- Carries the sender and receiver of a light curtain and a reset button on one post. No hand may pass between the two bars.
- Datum: the post's centre line, at the bars' lower end; y to the rear, z up.
- Post: a flat face 80 mm wide, with slots for M6 nuts at y = ±20.
- Sender on the outer side at y = 75, receiver on the inner side at y = 200. Each is 40 wide, 1500 high and 2.1 kg, with M6 threads at z = 20, 750 and 1480.
- Reset box on the outer side, 68 mm square, M6 threads at y = 145, z = 908 and 952.
- The bars' threads may be a millimetre or two out over their length.
- 40 a year.

Two separate brackets would leave a gap between the bars that needs a guard. One sheet as high as the bars does both jobs: 255 x 1500 mm, from y = -35 to 220, laser cut from 3 mm aluminium. Sender and receiver sit on opposite sides of it, and the reset box fits between them on the outer side.

It overhangs the post by 160 mm to the receiver's line. A push of 100 N spread along that line bends the sheet about 0.6 mm, and the bars stiffen it further.

Six round 6.6 mm holes fix it to the post's slots. For each bar the middle hole is round and locates it. The upper and lower ones are slots with 4 mm of play along the bar, which takes up the error in its threads. Two more round holes hold the reset box.

The part in FreeCAD (millimetres):

```python
"""Curtain bracket. Carries sender, receiver and reset button, and closes the corner between them. Lies flat: its x is the brief's y, and its y the brief's z. The origin is its foot, at the post's middle; z = 0 lies on the post's face."""

import FreeCAD as App
import Part
from FreeCAD import Vector

CLEAR = {3: 3.4, 4: 4.5, 5: 5.5, 6: 6.6, 8: 9}
GRID = 40
HALF, POST = GRID / 2, 2 * GRID
DEPTH = 2200
CURTAIN_Z = 270
CURTAIN_L = 1500
RECEIVER_Y = 2360
SENDER_Y, CURTAIN_SCREWS, RESET_AT, RESET_SCREWS = 2235, (20, CURTAIN_L / 2, CURTAIN_L - 20), (2305, 1200), (-22, 22)
BRACKET_SHEET = 3
PAIR = (-HALF, HALF)
POST_SLOTS = [DEPTH - GRID + u for u in PAIR]


def slot(x, y, length, width):
    """A slot along y, with its length between the end centres."""
    r, h = width / 2, length / 2
    a, b = Vector(x - r, y - h, 0), Vector(x + r, y - h, 0)
    c, d = Vector(x + r, y + h, 0), Vector(x - r, y + h, 0)
    wire = Part.Wire([
        Part.Arc(a, Vector(x, y - h - r, 0), b).toShape(),
        Part.LineSegment(b, c).toShape(),
        Part.Arc(c, Vector(x, y + h + r, 0), d).toShape(),
        Part.LineSegment(d, a).toShape(),
    ])
    return Part.Face(wire).extrude(Vector(0, 0, BRACKET_SHEET))


holes = [(y, z) for y in (*POST_SLOTS, SENDER_Y, RECEIVER_Y) for z in CURTAIN_SCREWS] + [(RESET_AT[0], RESET_AT[1] - CURTAIN_Z + v) for v in RESET_SCREWS]
slots = [(y, z) for y in (SENDER_Y, RECEIVER_Y) for z in CURTAIN_SCREWS[::2]]  # the middle screw locates each

bracket = Part.makeBox(RECEIVER_Y + HALF - (DEPTH - POST + 5), CURTAIN_L, BRACKET_SHEET, Vector(5 - GRID, 0, 0))
corners = [e for e in bracket.Edges if abs(e.CenterOfMass.z - BRACKET_SHEET / 2) < 1e-6]
bracket = bracket.makeFillet(4, corners)

cuts = [Part.makeCylinder(CLEAR[6] / 2, BRACKET_SHEET, Vector(y - DEPTH + GRID, z, 0)) for y, z in holes if (y, z) not in slots]
cuts += [slot(y - DEPTH + GRID, z, 4, CLEAR[6]) for y, z in slots]
bracket = bracket.cut(cuts)

result = bracket
Part.show(result)
```
